- When clamped, this part gives a telescope's fine drive something fixed to push against; when loose, it lets the telescope swing by hand.
- Datum: the top of a fixed sleeve's 60 mm flange, and the sleeve's axis. The part stands on the flange and turns on a 35.96 mm steel journal. A rotating bush passes 10.9 mm above the flange.
- Clamping: an M5 hand screw comes in radially, 90° from the drive, about 5 mm above the datum. It presses a 4 mm brass pad on the journal.
- Drive: a tangent screw and a spring plunger pinch an 8 × 24 mm dowel pin, upright at 102 mm radius, on a line 17.6 mm above the datum.
- Room: 38 mm radius round the axis. Toward the pin there is a channel 37 mm wide, in which the part moves 9 mm to each side.
- Worst side load at the pin: 30 N, the spring unopposed.
- Flex there shows in the reading: 0.03 mm is one minute. 600 a year.

Stiffness matters more than strength here. The arm is 16 mm wide and 10 mm thick, and 30 N bends it about 0.014 mm over its free 69 mm. Acting 12.6 mm above the arm's middle, the load also twists it, which adds 0.004 mm at the drive's line: 0.018 mm in all, 0.6 of a minute. Ten millimetres also fits under the bush with 0.9 mm to spare, and the arm clears the channel at both ends of its travel.

The ring is 66 mm across on a 36 mm bore. Its 15 mm wall holds 12 mm of M5 thread, then 3 mm of 4.2 mm hole that guides the pad to the journal. The bore has 0.04 mm of play, so the collar slips freely once the screw is eased.

The dowel is pressed into a 7.97 mm hole in the arm's round end, with 4 mm of metal about it. Fillets of 6 mm join arm and ring.

The outline is cut from 6061-T6 plate, then bored and tapped. It is left bare.

CAD program (CadQuery, mm):

```python
"""Telescope collar. z = 0 is its mid-thickness, 5 mm above the flange it stands on."""

import cadquery as cq

BAND_D = 36
TANGENT_R = 102
COLLAR_D = 66
COLLAR_T = 10
LEVER_W = 16
DOG_D = 8
PAD_HOLE = 4.2
CLAMP_TAP = 12

bore = BAND_D

lever = (
    cq.Workplane("XY")
    .moveTo(0, -LEVER_W / 2)
    .lineTo(TANGENT_R, -LEVER_W / 2)
    .threePointArc((TANGENT_R + LEVER_W / 2, 0), (TANGENT_R, LEVER_W / 2))
    .lineTo(0, LEVER_W / 2)
    .close()
    .extrude(COLLAR_T / 2, both=True)
)

# lever blended into the round collar
collar = (
    cq.Workplane("XY")
    .circle(COLLAR_D / 2)
    .extrude(COLLAR_T / 2, both=True)
    .union(lever)
    .edges("|Z")
    .edges(
        cq.selectors.BoxSelector(
            (COLLAR_D / 2 - 3, -LEVER_W / 2 - 1, -1),
            (COLLAR_D / 2 + 1, LEVER_W / 2 + 1, 1),
        )
    )
    .fillet(6)
)

# band bore and dog hole
collar = collar.faces(">Z").workplane(origin=(0, 0, 0)).hole(bore)
collar = (
    collar.faces(">Z")
    .workplane(origin=(0, 0, 0))
    .pushPoints([(TANGENT_R, 0)])
    .hole(DOG_D - 0.03)
)

# stepped clamp hole, from the rim into the bore
pad_hole = (
    cq.Workplane("XZ", origin=(0, COLLAR_D / 2, 0))
    .circle(PAD_HOLE / 2)
    .extrude(COLLAR_D / 2)
)
clamp_hole = (
    cq.Workplane("XZ", origin=(0, COLLAR_D / 2, 0))
    .circle(5 / 2)
    .extrude(CLAMP_TAP)
)

result = collar.cut(pad_hole).cut(clamp_hole)
```
